Each sprung drive of a small robot slides on two upright rods, and the rods must stand parallel for the wheels to track. Design the piece that holds a rod's upper end in the welded frame.

Take the rod's axis as datum. The rod's tip is 11.95 mm in diameter and enters from below when the drive is fitted. A 3 mm upright plate runs past 18 mm inward of the axis, and your piece can rest on its top edge. The flat face of a 19 mm square post stands 66 mm inward. Keep within 6 mm above the plate's edge, because a scanner looks out over it, and within 23 mm outward of the axis, where the skirt's lip passes.

The tip pushes sideways with less than 50 N, and the spring pushes up with at most 66 N. The frame will be welded, and welding moves things by some tenths. Four per robot make 400 a year.

The forces are small, and the position is what matters. I make a flat tongue of 4.76 mm S235 plate, laser-cut and 24 mm wide. It lies across the upright plate's edge and butts on the post, so it is welded at two places 48 mm apart and can't tip.

A hole cut to size beforehand would move with the weld. The blank therefore gets only a pilot hole, and the 12 mm hole is reamed in a jig once the frame is welded. That leaves 0.05 mm of play around the tip.

The lower edge is countersunk to 13 mm, so the rod finds its hole from below, where the fitter can't see it. The outer end is a half circle about the rod's axis. It leaves 6 mm of steel round the hole and stays 11 mm clear of the skirt's lip.

CAD program (CadQuery, mm):

```python
"""Guide seat. Lies on a stringer, butts on a post and takes a guide rod's tip. Its origin is under the rod's hole, and the post is at -x."""

import cadquery as cq

PLATE_T = 4.76
BAY_X = 76
TUBE = 19.05
LEAD_IN = 0.5
SLIDE_X = 161
SLIDE_D = 12
GUIDE_SEAT_W = 24

seat = (
    cq.Workplane("XY")
    .moveTo(0, -GUIDE_SEAT_W / 2)
    .threePointArc((GUIDE_SEAT_W / 2, 0), (0, GUIDE_SEAT_W / 2))
    .hLine(-(SLIDE_X - BAY_X - TUBE))
    .vLine(-GUIDE_SEAT_W)
    .close()
    .extrude(PLATE_T)
    .faces("<Z")
    .workplane(origin=(0, 0, 0))
    .cskHole(SLIDE_D, SLIDE_D + 2 * LEAD_IN, 90)
)

result = seat
```
